We need the body of a belt-driven linear axis, 500 a year. It is 1,768 mm long and 120 wide, bolted to a machine indoors. Heights are from its underside, sideways sizes from its centre line, lengths from the motor end.

- Two guide rails, 15 wide, lie at ±34 on height 25. Each takes M4 screws every 60 from length 41; one needs a true edge.
- A 25 wide belt returns along the middle, its back at height 21.6.
- The belt's tensioner stands on height 27 between the rails, with M4 screws at ±21, length 1,747.
- End plates sit on 4 mm dowels at ±34, height 18.
- The machine's M6 square nuts sit at ±34 underneath, anywhere along it.
- Sensors hang on M3 square nuts at height 33 on both sides; their 2.5 mm leads run below.

Belt pull squeezes it end to end with 1,200 N. Mass limit: 9 kg.

Nearly everything here runs the full length, so one extruded section in 6063-T6 can provide it. A solid 120 × 25 bar would weigh 14.3 kg; closed chambers bring this to about 8 kg.

The section has a 32 mm belt channel with its floor at 18.5, which leaves 3.1 mm under the belt. T-slots for M6 nuts lie under the rails. Each side has a small slot for M3 nuts at height 33 and a larger one at 13 for leads.

An extruded face is not true enough for rails, so the seats carry 0.5 mm of stock and are milled to height 25. A 2 mm shoulder locates one rail; the other has 0.3 mm of play at its shoulder so that it can be set parallel. Rail threads are M4, 10 deep.

Four screw ports run through the section and need only tapping, M5 and 21 deep, at each end.

The part in CadQuery (millimetres):

```python
"""Base."""

import math
import cadquery as cq

SIDES = (-1, 1)
PITCH = {3: 0.5, 4: 0.7, 5: 0.8, 6: 1.0}
RUN_OUT = 2  # pitches of drilled hole under a thread
DOWEL_D = 4
DOWEL_DEPTH = 6.5
STROKE = 1550
WIDTH = 120
BASE_L = STROKE + 218
DRIVE_X = -46
IDLER_X = DRIVE_X + 1775  # 732 belt teeth
SIDE_Y = WIDTH / 2
EDGE_CHAMFER = 1
LEDGE_Z, WALL_Z, WALL_Y, WALL_T = 40, 47.5, 56.5, 3
FLOOR_Z = 24.5
SEAT_Z = 25
LAND_Z = 27
SEAT_OUT_Y = 42.5
SHOULDER_PLAY = 0.3  # the second rail is set to the first with a dial gauge
CHANNEL_Y, CHANNEL_Z = 16, 18.5  # return run of the belt
SENSOR_SLOT_Z, SENSOR_SLOT = 33, (3.4, 1.8, 6, 4.6)  # opening, lip, inside width, depth: DIN 562 M3 nuts
SIDE_SLOT_Z, SIDE_SLOT, SIDE_RECESS = 13, (5.5, 2.8, 8.5, 7), (10, 0.5)  # drop-in T-nuts
FOOT_SLOT = (6.5, 2.5, 10.5, 8)  # DIN 557 M6 nuts
SIDE_LINE_Z, SIDE_LINE = 25, 0.6
MIDDLE_CHAMBER = [(17.5, 3), (17.5, 10.5), (29.5, 10.5), (29.5, 20), (18.5, 20), (18.5, 15.5)]
SIDE_CHAMBER = [(42, 3), (56.5, 3), (56.5, 6), (50.5, 6), (50.5, 15), (46, 15), (43.5, 17.5), (43.5, 21), (38.5, 21), (38.5, 10.5), (42, 10.5)]
PORTS = [(22.5, 5.5, 0), (48.5, 19.5, 135)]  # M5 screw ports: y, z and the way they open
PORT_THREAD = 21  # long enough that the ports outlast their screws in a crash
END_SCREWS = [(s * y, z) for y, z, _ in PORTS for s in SIDES]
RAIL_Y = 34
RAIL_W = 15
RAIL_L = 1750
RAIL_X = 6
RAIL_PITCH = 60
RAIL_HOLES = 29
RAIL_THREAD = 10
RAIL_FIRST = (RAIL_L - (RAIL_HOLES - 1) * RAIL_PITCH) / 2
RAIL_SCREWS = [(RAIL_X + RAIL_FIRST + k * RAIL_PITCH, s * RAIL_Y) for s in SIDES for k in range(RAIL_HOLES)]
BASE_DOWELS = [(s * RAIL_Y, 18) for s in SIDES]
LOCK_X = 18
LOCK_Y = 21


def both_sides(flank):
    """An outline from its +y half."""
    return [*flank, *[(-y, z) for y, z in reversed(flank)]]


def section_plane(y, z, angle=0):
    """A workplane across the extrusion, turned by the angle about its length."""
    a = math.radians(angle)
    return cq.Workplane(cq.Plane(origin=(0, y, z), xDir=(0, math.cos(a), math.sin(a)), normal=(1, 0, 0)))


def drill_depth(size, thread):
    return thread + RUN_OUT * PITCH[size]


def tapped_holes(body, z, points, size, thread):
    """Blind metric threads with the drilled holes under them."""
    top = cq.Workplane("XY", origin=(0, 0, z))
    return body.copyWorkplane(top).pushPoints(points).cboreHole(size - PITCH[size], size, thread, drill_depth(size, thread))


def t_slot(plane, opening, lip, width, depth):
    """A T-slot that goes in along the plane's +y from its mouth."""
    inside = plane.moveTo(0, (lip + depth) / 2).rect(width, depth - lip).extrude(BASE_L).edges("|X").fillet(0.5)
    return inside.union(plane.rect(opening, 2 * lip + 1).extrude(BASE_L))


def extrusion():
    """The extrusion, with its chambers, ports and slots."""
    shoulder = RAIL_Y - RAIL_W / 2
    outline = both_sides([(SIDE_Y - EDGE_CHAMFER, 0), (SIDE_Y, EDGE_CHAMFER), (SIDE_Y, LEDGE_Z - 0.5), (SIDE_Y - 0.5, LEDGE_Z), (WALL_Y, LEDGE_Z),
                          (WALL_Y, WALL_Z - 0.5), (WALL_Y - 0.5, WALL_Z), (WALL_Y - WALL_T, WALL_Z), (WALL_Y - WALL_T, FLOOR_Z), (SEAT_OUT_Y, FLOOR_Z),
                          (SEAT_OUT_Y, SEAT_Z), (shoulder, SEAT_Z), (shoulder, LAND_Z), (CHANNEL_Y, LAND_Z),
                          (CHANNEL_Y, CHANNEL_Z)])
    inner_corners = [(CHANNEL_Y, CHANNEL_Z), (WALL_Y - WALL_T, FLOOR_Z)]
    body = (
        cq.Workplane("YZ")
        .polyline(outline)
        .close()
        .extrude(BASE_L)
        .edges("|X")
        .filter(lambda e: any(math.dist((abs(e.Center().y), e.Center().z), p) < 1e-4 for p in inner_corners))
        .fillet(1)
    )
    for chamber in (both_sides(MIDDLE_CHAMBER), SIDE_CHAMBER, [(-y, z) for y, z in reversed(SIDE_CHAMBER)]):
        body = body.cut(cq.Workplane("YZ").polyline(chamber).close().extrude(BASE_L).edges("|X").fillet(1))
    for s in SIDES:
        for y, z, angle in PORTS:
            port = section_plane(s * y, z, s * angle)
            body = body.cut(port.circle((5 - PITCH[5]) / 2).extrude(BASE_L))
            body = body.cut(port.polyline([(0, 0), (3.2, 5.5), (-3.2, 5.5)]).close().extrude(BASE_L))

        body = body.cut(t_slot(section_plane(s * RAIL_Y, 0), *FOOT_SLOT))

        side = section_plane(s * SIDE_Y, SIDE_SLOT_Z, s * 90)
        body = body.cut(t_slot(side, *SIDE_SLOT))
        body = body.cut(side.rect(SIDE_RECESS[0], 2 * SIDE_RECESS[1]).extrude(BASE_L))

        sensor = section_plane(s * SIDE_Y, SENSOR_SLOT_Z, s * 90)
        half = SENSOR_SLOT[0] / 2
        body = body.cut(t_slot(sensor, *SENSOR_SLOT))
        body = body.cut(
            sensor.polyline([(-half - 0.5, 0), (half + 0.5, 0), (half, 0.5), (-half, 0.5)]).close().extrude(BASE_L)
        )

        body = body.cut(section_plane(s * SIDE_Y, SIDE_LINE_Z, 45).rect(SIDE_LINE, SIDE_LINE).extrude(BASE_L))
    return body


base = extrusion().cut(
    section_plane(RAIL_W / 2 - RAIL_Y, SEAT_Z)
    .rect(SHOULDER_PLAY, LAND_Z - SEAT_Z, centered=False)
    .extrude(BASE_L)
)
base = tapped_holes(base, SEAT_Z, RAIL_SCREWS, 4, RAIL_THREAD)
base = tapped_holes(base, LAND_Z, [(IDLER_X + LOCK_X, s * LOCK_Y) for s in SIDES], 4, RAIL_THREAD)
for way, x in ((-1, 0), (1, BASE_L)):
    # local y points down on the end that faces -x
    end = cq.Workplane(cq.Plane(origin=(x, 0, 0), xDir=(0, 1, 0), normal=(way, 0, 0)))
    base = base.copyWorkplane(end).pushPoints([(y, way * z) for y, z in END_SCREWS]).hole(5, PORT_THREAD)
    base = (
        base.copyWorkplane(end)
        .pushPoints([(y, way * z) for y, z in BASE_DOWELS])
        .cskHole(DOWEL_D, DOWEL_D + 2 * 0.3, 90, DOWEL_DEPTH)
    )

result = base
```
